We need the right frame plate of a clockwork toy, 200,000 a year. It must also space the left plate, 12 mm away between inner faces.

Positions are from the body's seam (+ is behind), then height. Journals: winding hub 4.4 mm at −3.60, 67.60; crankshaft 2.5 at +1.21, 84.37; spark shaft 1.5 at −9.71, 89.23; pallet shaft 1.5 at −1.66, 96.74; leg rod 3.4 at −0.80, 51.00. A lever's flat ear, 1 × 0.5, rocks at −2.01, 103.00.

The mainspring hooks on at +15, 56.4 and pulls 6 N. A 3.6 mm coil spring pushes up with 0.4 N at −8.9, 107.6, 15° off upright.

The shells have upright slots, 0.8 × 4.6, in line with the plate: front at height 57, rear at 70.3 and 87.6. Just below the slots, the inner faces lie at −20.5, +22.5 and +22.8. The leg rod can load its hole with 113 N.

Every shaft centre depends on this plate, so all holes are pierced in one strip tool, those for the shafts 0.1 mm larger than their journals. DC01 folds without cracking, and 0.5 mm is enough: the leg rod's 113 N on 3.4 × 0.5 mm is 66 MPa.

Spacers would be extra pieces. Instead three bars, 6 mm wide, are bent up from the plate itself and set the 12 mm. Two have a second job. The lower one takes the mainspring's hook, and the top front one seats the coil spring, with a 0.6 mm raised dimple to centre it. The third stands at the upper rear, well away from both. Each ends in a 3 mm tab that folds over the left plate. Reliefs beside the bends keep the plate from tearing there.

Three more tabs, 4.2 mm wide, pass through the shells' slots and fold over by 3.8 mm. Their rounded tips help them to find the slots. A window in the rear half saves weight and lets an oil can in.

CAD program (build123d, mm):

```python
"""Right plate. Its bars space the plates and seat the flint spring and the mainspring; their tabs fold over the left plate."""

import math
from build123d import *

TIN = 0.25  # tinplate
NEST = TIN + 0.25  # the rear shell lies that far inside its lines below, to nest in the front shell
HEM_Z, CROWN_Z = 47.7, 136.5
FRONT_LINES = [(16.5, HEM_Z, 18, 0.4), (20.5, HEM_Z, 19, 0.5), (21.3, 61.5, 20, 0.4), (22.4, 63.5, 21, 0.3), (23.1, 102, 23, 0.3), (16.6, 105.3, 12, 2),
               (19, 112, 13.5, 1.6), (19, 127.3, 13.5, 1.3), (15.8, 130, 10, 1.8), (11.5, 134.4, 5.6, 1.4), (5.5, CROWN_Z, 2.6, 0.7), (2, CROWN_Z, 0.9, 0.25)]
REAR_LINES = [(17, HEM_Z, 17.5, 1), (21.3, HEM_Z, 19, 1.2), (22, 61.5, 20, 1.2), (23.3, 64, 20.5, 1.2), (24, 100, 23, 1), (18.7, 104.5, 11, 2.3),
              (20.2, 110, 12, 2.8), (20.2, 126.5, 12, 2.8), (16.3, 129.8, 8.5, 2.1), (11.5, 134, 5.6, 1.4), (5.5, CROWN_Z, 2.6, 0.7), (2, CROWN_Z, 0.9, 0.25)]
TAB_W = 4.2
TAB_FOLD = 3.8
FRONT_TABS, REAR_TABS = [57], [70.3, 87.6]
KEY_AT = Vector(-3.6, 67.6)
GUIDE_Y = -0.8
GUIDE_Z = 51
MODULE = 0.5
MAIN_TEETH, CRANK_PINION_TEETH, CRANK_WHEEL_TEETH, PINION_TEETH = 55, 15, 40, 8
TO_CRANK, TO_SPARK = 74, 156  # the way from each axis to the next
DEPTHING = 0.05  # the axes stand closer by as much as the teeth push each pivot aside in its hole
SHAFT_D = 1.5
CRANKSHAFT_D = 2.5
PIVOT_PLAY = 0.1
ROD_D = 3.4
PLATE_T, PLATE_IN = 0.5, 6
PLATE_X, PLATE_OUT = PLATE_IN + PLATE_T / 2, PLATE_IN + PLATE_T
BAR_W, BAR_TAB_W, BAR_TAB_FOLD, BEND_R, FOLD_R, RELIEF, TAB_TIP_R = 6, 3, 2, 0.5, 0.25, 0.8, 1.1
ANCHOR_Y, TOP_BAR_AT = 12, (19.2, 93.5)
PLATE_BOTTOM = [(-6, 48), (4, 48), (17, 55)]
PLATE_TOP = [(11, 96), (-2.4, 111.3), (-13.4, 108.5), (-14.5, 96), (-14.5, 78), (-17, 72), (-17, 64)]
PLATE_WINDOW = [(10.5, 61.5), (16.5, 61.5), (16.5, 89), (6, 89), (6, 80), (10.5, 73)]  # lightens the plates, and lets the oil can in
PLATE_WAIST, SEAT = 19.5, 5  # the plates touch the shells only this far to each side of a tab
JOURNAL_D = 4.4
SPRING_DRUM_D = 8
SPRING_PITCH = 0.45
SPRING_HALF_TURNS = 36
HOOK_R = 1
PALLET_SPAN = 11
TO_PALLET = 43
SPARK_R = 8
SPARK_FALL = 15
FLINT_REACH = 11
FLINT_OUT = 3.3
PIVOT_HOLE = 1.3
FLINT_SPRING_AT = 5.5
FLINT_SPRING_FITTED = 6
DIMPLE_D, DIMPLE_H = 1.6, 0.6


def polar(r, degrees, at=(0, 0)):
    return Vector(at) + Vector(r, 0).rotate(Axis.Z, degrees)


GUIDE_AT = Vector(GUIDE_Y, GUIDE_Z)
CRANK_AT = polar(MODULE * (MAIN_TEETH + CRANK_PINION_TEETH) / 2 - DEPTHING, TO_CRANK, KEY_AT)
SPARK_AT = polar(MODULE * (CRANK_WHEEL_TEETH + PINION_TEETH) / 2 - DEPTHING, TO_SPARK, CRANK_AT)
PALLET_AT = polar(PALLET_SPAN, TO_PALLET, SPARK_AT)


def mix(a, b, share):
    return [p + (q - p) * share for p, q in zip(a, b)]


FIRST_COIL = SPRING_DRUM_D / 2 + 0.15
TAIL_DROP = FIRST_COIL + SPRING_HALF_TURNS * SPRING_PITCH / 2
FLINT_PIVOT = polar(FLINT_REACH, SPARK_FALL, polar(SPARK_R + FLINT_OUT, 90 + SPARK_FALL, SPARK_AT))
FLINT_ARM = Location(FLINT_PIVOT, 180 + SPARK_FALL)  # at the lever's ear: x runs along the lever, y down toward the spark shaft


def dimple():
    """The raised cone that centres the flint spring, and the hollow behind it."""
    with BuildPart() as cone:
        Cone(DIMPLE_D / 2 + DIMPLE_H, DIMPLE_D / 2, DIMPLE_H, align=(Align.CENTER, Align.CENTER, Align.MIN))
    return cone.part, Pos(0, 0, -PLATE_T) * cone.part


SEAT_BAR = FLINT_ARM * Pos(FLINT_SPRING_AT, -FLINT_SPRING_FITTED - PLATE_T)
BARS = [SEAT_BAR, Pos(ANCHOR_Y, KEY_AT.Y - TAIL_DROP + HOOK_R), Location(TOP_BAR_AT, 180)]
BAR_FOOT = PLATE_T / 2 + BEND_R  # from a bar's middle plane to where its bend begins


def shell_depth(side, z, x):
    """How far the outside of a shell's chest or back lies from the seam."""
    lines = FRONT_LINES if side < 0 else REAR_LINES
    low, high = next((a, b) for a, b in zip(lines[1:], lines[2:]) if a[1] <= z <= b[1])
    depth, _, arch, sag = mix(low, high, (z - low[1]) / (high[1] - low[1]))
    return depth - sag * (x / arch) ** 2 - NEST * (side > 0)


def shell_tabs():
    """For each tab: its side, its height, the depth of the plate's edge beside it, and of the shell under its fold."""
    return [(side, z, shell_depth(side, z - TAB_W, PLATE_OUT) - TIN, shell_depth(side, z + TAB_W / 2, PLATE_X - TAB_FOLD))
            for side, heights in ((-1, FRONT_TABS), (1, REAR_TABS)) for z in heights]


def plate_outline():
    (_, z0, front, _), (_, z1, low, _), (_, z2, high, _) = shell_tabs()
    with BuildSketch() as plate:
        back = [(low, z1 - SEAT), (low, z1 + SEAT), (PLATE_WAIST, z1 + SEAT + 2), (PLATE_WAIST, z2 - SEAT - 2), (high, z2 - SEAT), (high, PLATE_TOP[0][1])]
        Polygon((-front, z0 - SEAT + 0.5), *PLATE_BOTTOM, *back, *PLATE_TOP, (-front, z0 + SEAT - 0.5), align=None)
        Polygon(*PLATE_WINDOW, align=None, mode=Mode.SUBTRACT)
        fillet(plate.vertices(), 1.5)
        for at, d in ((KEY_AT, JOURNAL_D), (CRANK_AT, CRANKSHAFT_D), (SPARK_AT, SHAFT_D), (PALLET_AT, SHAFT_D), (GUIDE_AT, ROD_D),
                      (FLINT_PIVOT, PIVOT_HOLE - PIVOT_PLAY)):
            with Locations(at):
                Circle((d + PIVOT_PLAY) / 2, mode=Mode.SUBTRACT)
    return plate.sketch


def fold(before, after, radius, width):
    """A strip that comes along +x, turns at the origin and leaves along +y; its width lies along z."""
    half = PLATE_T / 2
    with BuildPart() as strip:
        with BuildSketch() as section:
            Polygon((-before, -half), (half, -half), (half, after), (-half, after), (-half, half), (-before, half), align=None)
            fillet(section.vertices().sort_by_distance((-half, half))[0], radius)
            fillet(section.vertices().sort_by_distance((half, -half))[0], radius + PLATE_T)
        extrude(amount=width / 2, both=True)
    return strip.part


def tab(reach, turned, width, folded):
    """A tab along +x from the origin, with a rounded tip that finds its slot. Folded, it turns to +y over a face that lies at reach."""
    with BuildPart() as part:
        if folded:
            with Locations((reach + PLATE_T / 2, 0)):
                add(fold(reach + PLATE_T / 2, turned, FOLD_R, width))
        else:
            Box(reach + PLATE_T / 2 + turned - (2 - math.pi / 2) * (FOLD_R + PLATE_T / 2), PLATE_T, width, align=(Align.MIN, Align.CENTER, Align.CENTER))
        fillet(part.faces().sort_by(Axis.Y if folded else Axis.X)[-1].edges().filter_by(Axis.Z, reverse=True), TAB_TIP_R)
    return part.part


def frame_plate(outline, hand, folded):
    """A plate on z = 0 with its three tabs, which fold inward over the shells."""
    with BuildPart() as plate:
        extrude(outline, amount=PLATE_T)
        for side, z, edge, outside in shell_tabs():
            with Locations(Plane((side * edge, z, PLATE_T / 2), (side, 0, 0), (0, side * hand, 0)).location):
                add(tab(outside - edge, TAB_FOLD, TAB_W, folded))
    return plate.part


def right_plate_outline():
    """The plate is cut back to the foot of each bar, with a relief beside the bend."""
    with BuildSketch() as outline:
        add(plate_outline())
        for bar, outward in zip(BARS, (1, 1, -1)):
            inner = -outward * (BAR_W / 2 + RELIEF)
            with Locations(bar * Pos(inner + outward * BAR_W * 1.5, BAR_FOOT)):
                Rectangle(3 * BAR_W, 17, align=(Align.CENTER, Align.MAX), mode=Mode.SUBTRACT)
            with Locations(bar * Pos(inner + outward * RELIEF / 2, BAR_FOOT)):
                SlotCenterToCenter(RELIEF, RELIEF, rotation=90, mode=Mode.SUBTRACT)
    return outline.sketch.faces().sort_by(SortBy.AREA)[-1]


folded = True

span = 2 * PLATE_IN + PLATE_T
with BuildPart() as plate:
    add(frame_plate(right_plate_outline(), -1, folded))
    for bar in BARS:
        with Locations(bar * Plane((0, 0, PLATE_T / 2), (0, -1, 0), (-1, 0, 0)).location):
            add(fold(BAR_FOOT + 0.1, span - PLATE_T / 2, BEND_R, BAR_W))
        with Locations(bar * Plane((0, 0, span), (0, 0, 1), (-1, 0, 0)).location):
            add(tab(PLATE_T, BAR_TAB_FOLD, BAR_TAB_W, folded))
    raised, hollow = dimple()
    with Locations(SEAT_BAR * Pos(0, PLATE_T / 2, PLATE_OUT) * Rot(-90, 0, 0)):
        add(raised)
        add(hollow, mode=Mode.SUBTRACT)

result = plate.part
```
